Each driven wheel of a driverless cart hangs on a swing arm, and this part ties the arm together: two upright cheeks, 104 mm long, centred on the wheel's axis and 93 mm apart over their outer faces, and a 40 mm square tube running from 48 mm behind the axis to a pivot at 400 mm, all end in one plane 46 mm above the axis, on which the part lies. A 54 mm spring stands on it 170 mm ahead of the axis, on the arm's middle line, pressing with up to 555 N round an M10 stay screw that the part must hold, while the wheel, 128 mm beside that line, pushes up with up to 940 N. The arm swings 1 degree either way under a fixed tube that crosses 24 mm above the plane, 80 to 120 mm ahead of the axis; 120 are needed a year, for dry indoor use.

The part has to join three pieces by their upper edges and carry a spring beyond them, so a flat plate welded on top does it all. I cut it by laser from 12 mm S235, which welds well. Thickness is limited from above: at 520 mm from the pivot, 1 degree lifts the plate by 9 mm, which leaves 3 mm under the fixed tube. A 15 mm plate would touch it.

The middle is 93 mm wide, flush with the cheeks, and 120 long, so 8 mm remains past each end of a cheek for the weld. Behind, it narrows to 56 and laps the tube by 72 mm. In front, a 56 mm tail seats the spring. Where the tail begins, 555 N x 70 mm over 56 x 12² / 6 gives 29 MPa. The plate works hardest about 50 mm behind the axis, where it alone leads from the cheeks to the tube. There 555 N x 220 mm less 940 N x 50 mm bends its 93 x 12 mm section with 34 MPa, and 940 N x 128 mm twists it with 29 MPa. Together that is like a pull of 61 MPa, about a quarter of the 235 MPa at which S235 yields. The stay screw's M10 thread is cut straight into the tail. All corners are rounded by 12 mm.

CAD program (OpenSCAD, mm):

```openscad
// Bracket top. The wheel's axis lies at y = 0 and z = 100, over the floor at z = 0;
// x counts from the cart's middle, the arm's middle line is at ARM_X, and ahead is -y.

$fn = 96;

TUBE = 40;
LOW_Z = 190;
MID_Y = 100;
FRAME_UNDER = LOW_Z - TUBE / 2;
GEAR_FACE = 105;
BRACKET_T = 12;
BRACKET_HALF = 60;
CHEEK_X = 186;
BRACKET_TOP = FRAME_UNDER - BRACKET_T;
BRACKET_Z = BRACKET_TOP - BRACKET_T;
ARM_X = (GEAR_FACE + CHEEK_X + BRACKET_T) / 2;
ARM_LAP = 120;
SPRING_Y = 170;
TAIL_W = 56;
CORNER_R = 12;
HOLE_D = 10;
eps = 0.01;

wide = ARM_X - GEAR_FACE;
tail = TAIL_W / 2;
half = [
    [tail, ARM_LAP],
    [wide, BRACKET_HALF],
    [wide, -BRACKET_HALF],
    [tail, -MID_Y],
    [tail, -SPRING_Y - tail]
];

// Rounds the outer corners, then the inner ones.
module rounded(r) {
    offset(r = -r) offset(delta = r)
        offset(r = r) offset(delta = -r)
            children();
}

module outline() {
    polygon(concat(
        half,
        [for (i = [len(half) - 1 : -1 : 0]) [-half[i][0], half[i][1]]]
    ));
}

module top() {
    translate([ARM_X, 0, BRACKET_Z])
        difference() {
            linear_extrude(height = BRACKET_T)
                rounded(CORNER_R) outline();
            translate([0, -SPRING_Y, -eps])
                cylinder(d = HOLE_D, h = BRACKET_T + 2 * eps);
        }
}

top();
```
